- Air piston that moves the stem of a compressor's intake valve down to open it and up to shut it. 800 a year, one per machine.
- Heights run from the cylinder's floor. The cylinder is 50 mm in bore and 40 deep under its cap; an O-ring 44.5 × 3 seals the piston.
- Stem: 12 mm, shoulder at 28 when raised, then an M8 end 10 long. The piston can be turned onto it only from the cylinder's open top.
- Stroke: 15 mm, ended by the piston on the floor.
- Return spring: 29 outside, foot 4 below the floor, 32 long when raised, solid at about 13. A collar of 21 inside it reaches 10 above the floor.
- Air ports of 4 mm enter the wall at 3 and 32.5. Neither may be covered at the ends of the stroke.
- Blow-off hole: 3 mm, in the floor, 18.5 from the axis. It must be open when the piston is raised; the piston may cover it when down.
- Oily air, at most 11.5 bar on either face and 115 °C.

The piston must take air on both faces, stop itself after 15 mm and leave room for the spring. Its shape is round, so I turn it from C360 brass.

A skirt, 42 outside and 32 inside, reaches 13 mm below the crown and lands on the floor after 28 − 13 = 15 mm. At 11.5 bar the air presses with 1.15 × π × 25² = 2.26 kN, about 4.4 MPa under the skirt. The spring keeps 17 mm, and the crown stays 3 mm above the collar.

Only a band 9.5 mm high runs at 49.9 mm. The piston is 40 mm across above it and 42 below, so air from either port reaches its face at both ends of the stroke.

The O-ring's groove leaves 2.6 mm for a 3 mm cord: 13% squeeze, which still lets it slide. The crown is 10 mm thick and uses the whole M8 thread. Two 4 mm holes, 24 mm apart, take a pin spanner from above.

CAD program (build123d, mm):

```python
"""Intake piston. Vessel air above it opens the poppet to its stop; below it, the air shuts the poppet against suction and blows off, until the vessel idles at 1.5 bar.

z = 0 is the crown's underside, 28 above the cylinder's floor when the piston is raised."""

import math
from build123d import *

RIGHT = (1, 0, 0)
FRONT = (0, 1, 0)
UP = (0, 0, 1)
CUT = Mode.SUBTRACT
CENTRE = (0, 0)
M8 = (8, 1.25)
POPPET_LIFT = 15
CYLINDER_Z = 112
PISTON_Z = CYLINDER_Z + 28
PISTON_SEAL_Z = -2
CYLINDER_D = 50
PIN_HOLES = [(0, -12), (0, 12)]  # for a pin spanner, in the piston
GROOVE_W = 4
SLIDING_GROOVE_H = 2.6


def across(axis, at=0):
    """The sketch plane at that height, and the way in which heights rise."""
    if isinstance(axis, Plane):
        return axis.offset(at), axis.z_dir
    plane, way = {"x": (Plane.YZ, RIGHT), "y": (Plane.XZ, FRONT), "z": (Plane.XY, UP)}[axis]
    return Plane(origin=Vector(way) * at, x_dir=plane.x_dir, z_dir=plane.z_dir), Vector(way)


def rounded_path(points, radii, close=False):
    """Straight lines through the points, with a tangent arc at each corner that has a radius. A negative one is a chamfer."""
    points, stations = [Vector(p) for p in points], []
    for k, (corner, radius) in enumerate(zip(points, radii)):
        if not radius or not close and k in (0, len(points) - 1):
            stations.append((corner,))
            continue
        back, on = (points[k - 1] - corner).normalized(), (points[(k + 1) % len(points)] - corner).normalized()
        if radius < 0:
            stations += [(corner - back * radius,), (corner - on * radius,)]
            continue
        half = math.radians(back.get_angle(on)) / 2
        crown = corner + (back + on).normalized() * (radius / math.sin(half) - radius)
        stations.append((corner + back * (radius / math.tan(half)), crown, corner + on * (radius / math.tan(half))))
    edges = []
    for k, here in enumerate(stations):
        if len(here) == 3:
            edges.append(Edge.make_three_point_arc(*here))
        there = stations[(k + 1) % len(stations)]
        if (close or k + 1 < len(stations)) and (there[0] - here[-1]).length > 1e-6:
            edges.append(Edge.make_line(here[-1], there[0]))
    return Wire(edges)


def outline_face(outline):
    """A face from corners (u, v) or (u, v, radius)."""
    return Face(rounded_path([p[:2] for p in outline], [p[2] if len(p) > 2 else 0 for p in outline], close=True))


def rect(u0, u1, v0, v1, radius=0):
    return [(u0, v0, radius), (u1, v0, radius), (u1, v1, radius), (u0, v1, radius)]


def centred(w, h, radius=0, at=CENTRE):
    return rect(at[0] - w / 2, at[0] + w / 2, at[1] - h / 2, at[1] + h / 2, radius)


def rod(axis, centres, d, start, end, mode=Mode.ADD):
    """A cylinder at one centre, or at each of a list."""
    plane, way = across(axis, start)
    with BuildSketch(plane) as section:
        with Locations(*(centres if isinstance(centres[0], (tuple, list)) else [centres])):
            Circle(d / 2)
    extrude(section.sketch, amount=end - start, dir=way, mode=mode)


def bore(axis, centres, d, start, end):
    rod(axis, centres, d, start, end, CUT)


def turned(profile, axis="z", centre=CENTRE, mode=Mode.ADD):
    """A profile of (radius, height) or (radius, height, fillet), revolved."""
    plane, way = across(axis)
    origin = plane.from_local_coords(centre)
    half = Plane(origin=origin, x_dir=plane.x_dir, z_dir=plane.x_dir.cross(way))
    revolve(half * outline_face(profile), Axis(origin, way), mode=mode)


skirt, radius = CYLINDER_Z + POPPET_LIFT - PISTON_Z, CYLINDER_D / 2
with BuildPart() as piston:
    turned([(M8[0] / 2, 0), (16, 0), (16, skirt), (21, skirt, -0.5), (21, -7), (radius - 0.05, -7, -0.5), (radius - 0.05, 2.5, -0.5),
            (20, 2.5), (20, 10, -0.5), (M8[0] / 2, 10)])
    turned(centred(2 * SLIDING_GROOVE_H, GROOVE_W, at=(radius, PISTON_SEAL_Z)), mode=CUT)
    bore("z", PIN_HOLES, 4, 6, 10)

result = piston.part
```
